- An upright in a robot's turret. It holds the elbow's reducer and motor, and takes their torque to the base: up to 950 N m, either way. The chain that the reducer drives also pulls it towards the elbow with up to 6 kN.
- Datum: the reducer's axis, 230 mm above the base plate.
- Reducer, on the outer face: 110 mm pilot, sixteen M6 threads on a 136 mm circle, two 8 mm dowels on that circle, level with the axis.
- Motor, outer face: four M6 screws, 104 and 137 mm behind the axis, 71 mm below and 45 mm above it.
- Base: four M10 screws 162, 210, 315 and 355 mm behind the axis, and 8 mm dowels at 186 and 335 mm.
- Turret's side cover: four posts with M5 studs in the outer face, 84, 180, 308 and 368 mm behind the axis; the first is 79 mm below it, the next two 58 and 50 mm above, the last 49 mm below.
- Turret's front plate: one M4 screw into the front edge, which stands 76 mm behind the axis; the screw is 89 mm below it.
- Keep free: a camera's box, as far as 143 mm behind the axis and from 95 to 205 mm below it; its leads, as far as 185 mm behind the axis and 180 mm below it; a way for cables near the base, about 50 mm wide.
- The top follows the turret's skin: a 78 mm radius round the axis, then a roof falling 3° rearward. From 315 mm behind the axis the skin slopes down more steeply, to 45 mm below the axis at its back, which stands 378 mm behind the axis.
- 40 a year.

Torque has to travel from a round seat to a flat base past a camera and a cable route, which suits one thick plate. I cut it from 20 mm 6061, then mill its foot, the reducer's seat and the dowel slots in one set-up so that the axis stands true to the base.

The bored seat alone centres the reducer. Its dowels sit in slots that run radially, so they take torque and don't fight the seat. Twenty millimetres also gives room for M10 threads in the foot's edge.

The foot is split in two by a 58 mm arch for the cables. Its outer screws are 193 mm apart. The reducer overhangs the foot, so the chain tips it hardest when it pulls up and back, square to the 423 mm line from the rear screw to the axis. With the torque that makes 950 + 6,000 × 0.423 = 3,490 N m about that screw, or 18 kN on the front one at most. Even in class 8.8 a countersunk M10 bears about 27 kN. The front is cut back round the camera. A slot higher up lets more wires across. The two dowel holes are reamed together with the base.

The model, in CadQuery:

```python
"""Right cheek, drawn where it stands in the turret: y runs rearward and z up.

The reducer's axis, the brief's datum, lies at y -200, z 685; the base plate's top is z 455, and the outer face x -62.
"""

import math
import cadquery as cq

TURRET_Y = (-127, 178)
BASE_TOP = 455
SHOULDER, DRUM_R, ROOF_FALL = (-200, 685), 78, 3
CHEEK_X, CHEEK_FEET, PANEL = (42, 62), [(-54, 40), (98, TURRET_Y[1])], 3
RECESS_Z = (482, 586)
LIFT_MODULE, LIFT_TEETH, LIFT_PINION = 2, 62, 50
LIFT_MOTOR = (SHOULDER[0] + LIFT_MODULE * (LIFT_TEETH + LIFT_PINION) / 2, SHOULDER[1])
REDUCER_PILOT = 110
POSTS = [(-116, 606), (-20, 743), (108, 735), (168, 636)]
PIN_SLIP, PIN_DEPTH, PIN_FLOAT = 8.02, 13, 1  # slip fit for the dowels' free ends, its depth, and their room each way along a slot
PITCH = {4: 0.7, 5: 0.8, 10: 1.5}


def polar(r, angle, centre=(0, 0)):
    return centre[0] + r * math.cos(math.radians(angle)), centre[1] + r * math.sin(math.radians(angle))


def roof_z(y):
    fall = math.radians(ROOF_FALL)
    return SHOULDER[1] + DRUM_R / math.cos(fall) - (y - SHOULDER[0]) * math.tan(fall)


def tap(body, plane, d, length, centres):
    """Blind tapped holes along the plane's normal, with the core drill's run-out."""
    pitch = PITCH[d]
    depth = length + 1.5 * pitch
    threads = plane.pushPoints(centres).circle(d / 2).extrude(depth)
    cores = plane.pushPoints(centres).circle((d - pitch) / 2).extrude(depth + 2 * pitch)
    return body.cut(threads).cut(cores)


DRUM_UNDER = SHOULDER[1] - DRUM_R
thickness = CHEEK_X[1] - CHEEK_X[0]
middle = -sum(CHEEK_X) / 2
front, lintel = TURRET_Y[0] + PANEL, RECESS_Z[1] + 4
(toe, arch), (heel, _) = CHEEK_FEET
outer = cq.Workplane("YZ", origin=(-CHEEK_X[1], 0, 0))

cheek = (
    outer.moveTo(TURRET_Y[1], BASE_TOP)
    .lineTo(TURRET_Y[1], 640)
    .lineTo(115, roof_z(115))
    .lineTo(*polar(DRUM_R, 90 - ROOF_FALL, SHOULDER))
    .threePointArc((SHOULDER[0] - DRUM_R, SHOULDER[1]), (SHOULDER[0], DRUM_UNDER))
    .lineTo(front, DRUM_UNDER)
    .lineTo(front, lintel)
    .lineTo(-15, lintel)
    .lineTo(-15, 505)
    .lineTo(toe, 505)
    .lineTo(toe, BASE_TOP)
    .lineTo(arch, BASE_TOP)
    .lineTo(arch, 530)
    .lineTo(heel, 530)
    .lineTo(heel, BASE_TOP)
    .close()
    .extrude(thickness)
)
for y, z, r in [
    (TURRET_Y[1], 640, 5),
    (115, roof_z(115), 5),
    (-15, lintel, 12),
    (-15, 505, 12),
    (arch, 530, 15),
    (heel, 530, 15),
]:
    cheek = cheek.edges(cq.selectors.NearestToPointSelector((middle, y, z))).fillet(r)

# the seat centres the reducer, and its dowels take the torque in radial slots
reducer = outer.center(*SHOULDER)
cheek = cheek.cut(reducer.circle((REDUCER_PILOT + 0.02) / 2).extrude(thickness))
cheek = cheek.cut(
    reducer.pushPoints([(-68, 0), (68, 0)]).slot2D(PIN_SLIP + 2 * PIN_FLOAT, PIN_SLIP).extrude(PIN_DEPTH)
)
cheek = cheek.cut(reducer.polarArray(136 / 2, 11.25, 360, 16).circle(6.6 / 2).extrude(thickness))

foot_dowel = (
    cq.Workplane("XZ")
    .polyline([(0, 0), (PIN_SLIP / 2, 0), (PIN_SLIP / 2, 14), (0, 16.4)])
    .close()
    .revolve(360, (0, 0), (0, 1))
)
for y in (-14, 135):
    cheek = cheek.cut(foot_dowel.translate((-52, y, BASE_TOP)))

window = outer.center(75, 564).rect(130, 28).extrude(thickness).edges("|X").fillet(12)
cheek = cheek.cut(window)

foot = cq.Workplane("XY", origin=(0, 0, BASE_TOP))
cheek = tap(cheek, foot, 10, 20, [(-52, y) for y in (-38, 10, 115, 155)])
cheek = tap(cheek, outer, 5, 8, POSTS)
cheek = tap(cheek, cq.Workplane("ZX", origin=(0, front, 0)), 4, 12 - PANEL, [(596, -52)])

lift_motor_screws = [(LIFT_MOTOR[0] + y, LIFT_MOTOR[1] + z) for y in (-8, 25) for z in (-71, 45)]
cheek = cheek.cut(outer.pushPoints(lift_motor_screws).circle(6 / 2).extrude(thickness))

result = cheek
```
